Small air pistons carry 2 kg and reach their end stops at up to 0.54 m/s. This part sits on each face of the piston and softens the blow. One design has to serve both faces.

- Cylinder bore 12.0 mm; piston 11.7 mm.
- Front seat: a groove 6.0 mm across and 3.6 mm wide, in a 6.35 mm rod.
- Rear seat: a stub 6.35 mm across and 2.3 mm long, with a 7.0 mm barb.
- Both stops are flat and reach out to at least 11.9 mm across.
- Force passed to the stop: under 2,000 N.
- At the rear, air enters at the centre and must get past the part while it rests on its stop.
- It must go on by hand, either way round.
- 5 million strokes, oil mist, −20 to +70 °C.
- 4,000 a year.

Each stop has ½ × 2 × 0.54² = 0.29 J to absorb. A polyurethane ring of 95 Shore A, 3.6 mm thick, gives an estimated 0.65 mm. The mean force is then 450 N and the peak about 1,000 N, half the limit. Cold stiffness and life still have to be tested.

The 6.0 mm hole fits the front groove and grips the thicker rear stub, and the material stretches enough to pass rod and barb. At 10.6 mm outside, the ring leaves 0.7 mm all round for air.

A groove 1.5 mm wide and 0.5 mm deep crosses each face, so air entering at the centre can escape outward. The two grooves stand at right angles, so no spot is thinned from both sides, and the pad works either way round.

At 4,000 a year a simple mould pays. Gate and parting line lie on the rim, off the working faces.

CAD program (build123d, mm):

```python
"""Shock pad. Along Z; it fits either way round."""

from build123d import *

PAD_D, PAD_T = 10.6, 3.6  # a shock pad of polyurethane, 95 Shore A, on each face of the piston; it leaves a ring of room for the air
VENT_W, VENT_DEPTH = 1.5, 0.5  # groove across each face of the pad; the air passes it while the pad rests on its stop
UNDERCUT_D = 6.0
UP = (Align.CENTER, Align.CENTER, Align.MIN)

with BuildPart() as pad:
    Cylinder(PAD_D / 2, PAD_T, align=UP)
    Hole(UNDERCUT_D / 2)
    with Locations(Pos(0, 0, 0), Pos(0, 0, PAD_T) * Rot(0, 0, 90)):
        Box(2 * PAD_D, VENT_W, 2 * VENT_DEPTH, mode=Mode.SUBTRACT)

result = pad.part
```
